Each of three code dials must click into ten positions. Design the one piece that holds all three. Datum: centre of the middle dial; x sideways, y along the dials' axis, z up.
- Dials: at y 0 and ±10.2, 4.8 mm wide. Ten notches of 1.3 mm radius, bottoms 6.9 mm from the axis. Between notches the rim rises to 7.36 mm.
- Mounting face: z -7, with two 1.6 mm pegs at x -12.7, y ±5.1.
- At each dial a rib of the housing presses down on whatever lies on that face, from x -11.2 outwards. The housing's wall is at x -14.6, its roof at z 4.3.
- Each dial must click by itself, without moving its neighbours' detents.
- Greased; -30 to 70 °C.
- 4,000 a year.

Three separate springs would be fiddly to place, so one strip of 0.2 mm spring steel carries three arms on a common base. Two holes of 1.7 mm drop over the pegs, and the ribs clamp the base at the root of each arm. Slots between the arms run back to the clamping line, so each bends alone.

The arms are 4.4 mm wide, a little less than a dial. Each runs in along the face, turns up beside the dial and ends in a rounded knee at the height of the axis, where it lies in a notch. The tip above the knee leans away again, so the rim can push it aside in both directions.

Turning a dial lifts the knee about 0.45 mm. On an arm 7 mm high with 2.6 mm of free root, that adds about 300 MPa and a force of some 1.2 N, which is acceptable for spring steel. The bends have an inside radius of 0.8 mm or more, at least four times the thickness. The piece is cut from strip and formed.

The model, in OpenSCAD:

```openscad
// Detent spring. Its z starts at the mounting face, 7 mm below the centre of the middle dial; x and y are the brief's.

$fn = 96;

ROOF_Z = 13.3;
COVER_T = 2;
AXIS_Z = 9;
DIAL_PITCH = 10.2;
DIAL_R = 7.6;
NOTCH_DEPTH = 0.7;
DIALS_Y = [for (i = [0:2]) -24.5 - i * DIAL_PITCH];
LEAF_T = 0.2;
LEAF_R = 0.8;
LEAF_W = 4.4;
LEAF_X = -14.2;
LEAF_CLAMP = -11.2;
LEAF_ROOT = -8.6;
PEG_D = 1.6;
PEGS = [for (i = [1:2]) [(LEAF_X + LEAF_CLAMP) / 2, DIALS_Y[i] + DIAL_PITCH / 2]];

// The unit normal to the left of a direction
function left(v) = [-v.y, v.x] / norm(v);

// The points of a bend's arc, each with its normal
function bend(p, d1, d2, radius) =
    let (
        turn = atan2(cross(d1, d2), d1 * d2),
        side = sign(turn),
        centre = p + left(d1 + d2) * side * radius / cos(turn / 2),
        start = atan2(left(d1).y, left(d1).x),
        steps = ceil(abs(turn) * $fn / 360)
    )
    [for (i = [0:steps])
        let (a = start + turn * i / steps, n = [cos(a), sin(a)])
        [centre - n * side * radius, n]];

// The section of a bent sheet, which lies to the left of the path; radius is the path's own
module strip(points, radius, t) {
    last = len(points) - 1;
    dirs = [for (i = [0:last - 1]) (points[i + 1] - points[i]) / norm(points[i + 1] - points[i])];
    path = [
        [points[0], left(dirs[0])],
        for (i = [1:last - 1]) each bend(points[i], dirs[i - 1], dirs[i], radius),
        [points[last], left(dirs[last - 1])]
    ];

    near = [for (q = path) q[0]];
    far = [for (i = [len(path) - 1:-1:0]) path[i][0] + path[i][1] * t];
    polygon(concat(near, far));
}

// One arm for each dial; its nose lies in a notch of the rim
nose = [NOTCH_DEPTH - DIAL_R + 0.3, AXIS_Z - COVER_T];

module leaf() {
    rotate([90, 0, 0])
        linear_extrude(height = 2 * DIAL_PITCH + LEAF_W, center = true)
            strip(
                [[LEAF_X, 0], [LEAF_ROOT, 0], nose + [-1.6, -1.9], nose, nose + [-1.4, 1.7]],
                LEAF_R + LEAF_T,
                LEAF_T
            );
}

module gaps() {
    r = 0.3;
    for (y = [-DIAL_PITCH / 2, DIAL_PITCH / 2])
        translate([LEAF_CLAMP / 2, y, -1])
            linear_extrude(height = ROOF_Z)
                offset(r = r)
                    square([-LEAF_CLAMP - 2 * r, DIAL_PITCH - LEAF_W - 2 * r], center = true);
}

module peg_holes() {
    for (p = PEGS)
        translate([p.x, p.y - DIALS_Y[1], 0])
            cylinder(h = 1, d = PEG_D + 0.1, center = true);
}

difference() {
    leaf();
    gaps();
    peg_holes();
}
```
